Body of a heated pendulum valve between etch chamber and turbo pump. Heights are from the chamber face, x and y from the bore axis.

- Pump at 120: 320 mm bore, twelve M12 on 370 mm.
- Lid at 30: 24 M6 and twelve 8 mm dowels on 400 mm, passing 15 kN m.
- Plate: 350 x 18 mm, seats upward at 86, swings about (-214.5, -180).
- Sealing ring under it: 335.2 mm collar, twelve 11.7 mm pins on 364 mm.
- Air piston on the pins, 4 to 7 bar: annulus 345.5 to 382.5 mm, heights 30 to 46.
- Shaft sleeve: 50 mm, 32 mm below 101.
- Bonnet joint at y = -241: plate and ring leave here for cleaning, flanges bolted.
- Actuator: four M6, 62 x 30 mm, at 30 degrees about (-212, -184). Its air enters by a 3 mm hole at (-225.3, -125.2).
- Cover: ten M4 standoffs, five above and five below.
- 230 V heating: mat round the rim, thermostat and cut-out on top, terminal box and fuse at x = 254, coupling to the bonnet's mat at (150, -241), two M4 earths.

Inside: 1e-6 mbar to 1.2 bar absolute, Cl2, CF4, O2, 80 C. 400 a year.

One block has to be vacuum wall, air cylinder and crash path, so the body is milled from 6061-T6 plate and hard anodised against the gases. A casting could hold pores that leak. Stress relief between roughing and finishing keeps the seat flat.

The slot runs from 57 to 86 and opens sideways at the bonnet joint, so plate and ring come out with both flanges bolted. The pump's M12 holes are blind and end 9.5 mm above it, so no thread opens into the vacuum.

The annular cylinder is cut from below and leaves an 11 mm floor under the slot. There each pin bore has two seal grooves with a 1.5 mm vent between them, so air that leaks past a seal goes outside.

If the dowels share evenly, each takes 15 kN m / (12 x 0.2 m) = 6.25 kN. Seated 12 mm deep, it presses the aluminium with 6250 / (8 x 12) = 65 MPa.

CAD program (CadQuery, mm):

```python
"""Body."""

import cadquery as cq
from math import acos, atan2, cos, degrees, hypot, radians, sin

X, Y, Z = cq.Vector(1, 0, 0), cq.Vector(0, 1, 0), cq.Vector(0, 0, 1)


def polar(r, angle, about=(0, 0)):
    return about[0] + r * cos(radians(angle)), about[1] + r * sin(radians(angle))


def spaced(r, count, start=0):
    return [polar(r, start + 360 * k / count) for k in range(count)]


def level(z, spots):
    return [(x, y, z) for x, y in spots]


def spot(frame, x, y, z=0):
    return (frame * cq.Location((x, y, z))).toTuple()[0]


def moved(frame, plan):
    return [(*spot(frame, x, y)[:2], *rest) for x, y, *rest in plan]


def oblong(x0, y0, x1, y1, r=0):
    return [(x0 + r, y0 + r, r), (x1 - r, y0 + r, r), (x1 - r, y1 - r, r), (x0 + r, y1 - r, r)]


BORE_R, FLANGE_R, FACE = 160, 212, 120
BOLTS = spaced(185, 12, 15)
BOLT_DEPTH = 21
BOLT_SINK = 14
ARM, ARM_ANGLE, SWING = 280, 40, 75
PIVOT = polar(-ARM, ARM_ANGLE)
PARKED = polar(ARM, ARM_ANGLE - SWING, PIVOT)
DRIVE_ANGLE = 30
DRIVE = cq.Location((*PIVOT, 0), (0, 0, 1), DRIVE_ANGLE)
PLATE_R = 175
SEAT = 86
STROKE = 5
LID_TOP, SLAB_LOW, SLAB_TOP, SLOT_FLOOR = 30, 38, 105, 57
JOINT_Y, LEFT_X, RIGHT_X = -241, -269, 254
BODY_ROUNDS = [(84, -108, 170), (0, 0, FLANGE_R), (-189, -135, 80)]
BODY_PLAN = [*BODY_ROUNDS, (LEFT_X, JOINT_Y, 0), (RIGHT_X, JOINT_Y, 0)]
PAD_CORNERS = [(12, 60, 10), (-30, 18, 10), (-30, -20, 10)]
PAD_PLAN = [(0, 0, FLANGE_R), *moved(DRIVE, [(55.5, 80, -10), *PAD_CORNERS, (71.5, -40, -10)])]
SLOT_PLAN = [(0, 0, 195), (-210, -139, -15), (-230, -174, 20), (-230, -240, 20), (*PARKED, PLATE_R + 5),
             (*PIVOT, ARM + PLATE_R + 4)]
BONNET_SCREWS = [(x, JOINT_Y, z) for x in (-261, 247) for z in (44, 99)]
DOWEL_D = 8
GUIDE_PIN_SEAT = 16
GUIDE_PINS = [(x, JOINT_Y, 44.5) for x in (-90, 90)]  # they carry the bonnet while its screws are out
WIRE_Y, WIRE_FLOOR = -212, 94
WIRE_GROOVE = oblong(226, WIRE_Y - 7, 265, WIRE_Y + 7, 5)
COLLAR_R = 167.75
COLLAR_LOW = 50
CYLINDER_IN = 172.75
CYLINDER_OUT = 191.25
CYLINDER_TOP = 46
PIN_CIRCLE_R = 182
PIN_COUNT = 12
PIN_D = 12
SEAL_LEAD = 0.6
PIN_SEALS, PIN_GLAND_D, PIN_GLAND_W, VENT_Z, VENT_SLOPE, VENT_L = (48.15, 54.85), 14.6, 2.3, 52, 33, 30
PIN_FRAMES = [cq.Location((0, 0, 0), (0, 0, 1), 360 * k / PIN_COUNT) for k in range(PIN_COUNT)]
PINS = spaced(PIN_CIRCLE_R, PIN_COUNT)
LID_CIRCLE_R = 200
LID_DOWEL_L = 24
REGISTER_R = 208
LID_SCREWS = [at for a in (-5, 5) for at in spaced(LID_CIRCLE_R, PIN_COUNT, a)]
LID_DOWELS = spaced(LID_CIRCLE_R, PIN_COUNT, 15)  # they carry the torque of a pump that crashes
LONG_SCREWS = [(x, y) for x in (-31, 31) for y in (-20, 10)]
SLEEVE_D = 50
NOSE_D = 32
SLEEVE_STEP = 101
AIR_ANGLE = 20
AIR_D = 3
AIR = cq.Location((0, 0, 0), (0, 0, 1), AIR_ANGLE)
WORK_Y = 43.5
AIR_DOWN = spot(AIR, 35, WORK_Y)[:2]
AIR_X, AIR_Y, AIR_Z = spot(DRIVE, *AIR_DOWN, CYLINDER_TOP + 0.5)
BODY_DIMPLES = [(-243, -80), (-110, -228), (0, -228), (245, -200), (243, -80)]
WELL = (-135, -218)
BOX_Y = -194
BOX_Z = 72
BOX = cq.Location(cq.Plane((RIGHT_X, BOX_Y, BOX_Z), (0, 1, 0), (1, 0, 0)))
BOX_SCREWS = [(-15, -26), (32, 26)]
THERMOSTAT = cq.Location((216, -90, SLAB_TOP), (0, 0, 1), -90)  # near its mat
CUT_OUT = cq.Location((*WELL, SLAB_TOP))  # reset through the cover's well
THERMOSTAT_HOLES = [(0, -12), (0, 12)]
THERMOSTAT_SCREWS = [p for frame in (THERMOSTAT, CUT_OUT) for p in moved(frame, THERMOSTAT_HOLES)]
COUPLING = cq.Location((150, JOINT_Y, SLAB_TOP))
COUPLING_HOLES = [(x, 9) for x in (-21, 21)]
COUPLING_SCREWS = moved(COUPLING, COUPLING_HOLES)
EARTHS = [(RIGHT_X, -177, 94), (150, -175, SLAB_TOP)]  # on spots masked bare
FUSE = (-12, -15)
BODY_BORE = [(BORE_R, LID_TOP), (BORE_R, COLLAR_LOW - STROKE - 0.5), (COLLAR_R, COLLAR_LOW - STROKE - 0.5),
             (COLLAR_R, SLOT_FLOOR - 1.5), (COLLAR_R + 0.7, SLOT_FLOOR), (BORE_R, SLOT_FLOOR + 1), (BORE_R, FACE)]
CYLINDER = [(CYLINDER_IN - 0.7, LID_TOP), (CYLINDER_OUT + 0.7, LID_TOP), (CYLINDER_OUT, LID_TOP + 2),
            (CYLINDER_OUT, CYLINDER_TOP), (CYLINDER_IN, CYLINDER_TOP), (CYLINDER_IN, LID_TOP + 2)]
REGISTER = [(REGISTER_R - 0.1, LID_TOP), (FLANGE_R + 1, LID_TOP), (FLANGE_R + 1, LID_TOP + 2.5),
            (REGISTER_R - 0.1, LID_TOP + 2.5)]

# Holes: places, out, d, depth, pitch; with a pitch they are tapped
PUMP_BOLTS = (level(FACE, BOLTS), Z, 12, BOLT_DEPTH, 1.75)
BODY_HOLES = {
    "actuator screws": (level(FACE, moved(DRIVE, LONG_SCREWS)), Z, 6, 14, 1),
    "lid screws": (level(LID_TOP, LID_SCREWS), -Z, 6, 20, 1),
    "bonnet screws": (BONNET_SCREWS, -Y, 6, 18, 1),
    "upper standoffs and earth": ([*level(SLAB_TOP, BODY_DIMPLES), EARTHS[1]], Z, 4, 9.5, 0.7),
    "lower standoffs": (level(SLAB_LOW, BODY_DIMPLES), -Z, 4, 9.5, 0.7),
    "thermostat and coupling screws": (level(SLAB_TOP, THERMOSTAT_SCREWS + COUPLING_SCREWS), Z, 3, 7, 0.5),
    "box and earth screws": ([EARTHS[0], *(spot(BOX, *p) for p in BOX_SCREWS)], X, 4, 12, 0.7),
    "fuse holder": ([spot(BOX, *FUSE)], X, 3, 5, 0.5),
}
PIN_GUIDES = (level(CYLINDER_TOP, PINS), -Z, PIN_D, SLOT_FLOOR - CYLINDER_TOP + 2)
VENT_OUT = cq.Vector(cos(radians(VENT_SLOPE)), 0, -sin(radians(VENT_SLOPE)))
VENT_MOUTH = cq.Vector(PIN_CIRCLE_R + PIN_D / 2, 0, VENT_Z) + VENT_OUT * VENT_L
PIN_VENTS = [([spot(frame, *VENT_MOUTH.toTuple())], cq.Vector(spot(frame, *VENT_OUT.toTuple())), 1.5, VENT_L + 1)
             for frame in PIN_FRAMES]
DOWEL_SEATS = [(level(LID_TOP, LID_DOWELS), -Z, DOWEL_D - 0.02, LID_DOWEL_L / 2),
               (GUIDE_PINS, -Y, DOWEL_D - 0.02, GUIDE_PIN_SEAT)]
NOSE_BORE = ([(*PIVOT, SLEEVE_STEP)], Z, NOSE_D, SLEEVE_STEP - SEAT + 1)
BODY_AIR = [([(AIR_X, AIR_Y, FACE)], Z, AIR_D, FACE - AIR_Z + 1.5), ([(LEFT_X, AIR_Y, AIR_Z)], -X, AIR_D, 136)]
AIR_PLUG = ([(LEFT_X, AIR_Y, AIR_Z)], -X, 4, 7.5, 0.7)


def rounds(plan):
    """Each circle of a plan as (centre, radius, the angle at which the outline meets it, the angle that it turns)."""
    normals = [degrees(atan2(b[1] - a[1], b[0] - a[0]) - acos((a[2] - b[2]) / hypot(b[0] - a[0], b[1] - a[1])))
               for a, b in zip(plan, plan[1:] + plan[:1])]
    return [((x, y), r, start, (end - start) % 360 - 360 * (r < 0))
            for (x, y, r), start, end in zip(plan, normals[-1:] + normals, normals)]


def prism(plan, low, high):
    arcs = [[polar(r, start + turn * k / 2, centre) for k in range(3)] for centre, r, start, turn in rounds(plan)]
    outline = cq.Workplane("XY", origin=(0, 0, low)).moveTo(*arcs[-1][2])
    for start, middle, end in arcs:
        outline = outline.lineTo(*start)
        if start != end:
            outline = outline.threePointArc(middle, end)
    return outline.close().extrude(high - low)


def turned(section):
    return cq.Workplane("XZ").polyline(section).close().revolve(360, (0, 0), (0, 1))


def drill(body, places, out, d, depth, pitch=0):
    spots = cq.Workplane("XY").pushPoints(places)
    body = body.cut(spots.eachpoint(cq.Solid.makeCylinder(d / 2, depth, cq.Vector(0, 0, 0), -out)))
    if pitch:
        core = cq.Solid.makeCylinder((d - pitch) / 2, depth + 2 * pitch, cq.Vector(0, 0, 0), -out)
        body = body.cut(spots.eachpoint(core))
    return body


def countersunk(body, holes, d):
    places, out = holes[:2]
    sink = cq.Solid.makeCone(d / 2, 0, d / 2, cq.Vector(0, 0, 0), -out)
    return drill(body, *holes).cut(cq.Workplane("XY").pushPoints(places).eachpoint(sink))


body = (
    prism(BODY_PLAN, SLAB_LOW, SLAB_TOP)
    .union(prism(PAD_PLAN, SLAB_TOP, FACE))
    .union(cq.Workplane("XY", origin=(0, 0, LID_TOP)).circle(FLANGE_R).extrude(SLAB_LOW - LID_TOP))
    .cut(prism(SLOT_PLAN, SLOT_FLOOR, SEAT))
    .cut(turned([(0, LID_TOP), *BODY_BORE, (0, FACE)]))
    .cut(turned(CYLINDER))
    .cut(turned(REGISTER))
    .cut(prism(WIRE_GROOVE, WIRE_FLOOR, SLAB_TOP))
)
body = drill(body, [(*PIVOT, FACE)], Z, SLEEVE_D, FACE - SLEEVE_STEP)
body = countersunk(body, NOSE_BORE, NOSE_D + 2 * SEAL_LEAD)
body = countersunk(body, PUMP_BOLTS, BOLT_SINK)
for z in PIN_SEALS:
    glands = cq.Workplane("XY", origin=(0, 0, z)).pushPoints(PINS).circle(PIN_GLAND_D / 2)
    body = body.cut(glands.extrude(PIN_GLAND_W / 2, both=True))
for holes in (PIN_GUIDES, *PIN_VENTS, *DOWEL_SEATS, *BODY_HOLES.values(), *BODY_AIR, AIR_PLUG):
    body = drill(body, *holes)

result = body
```
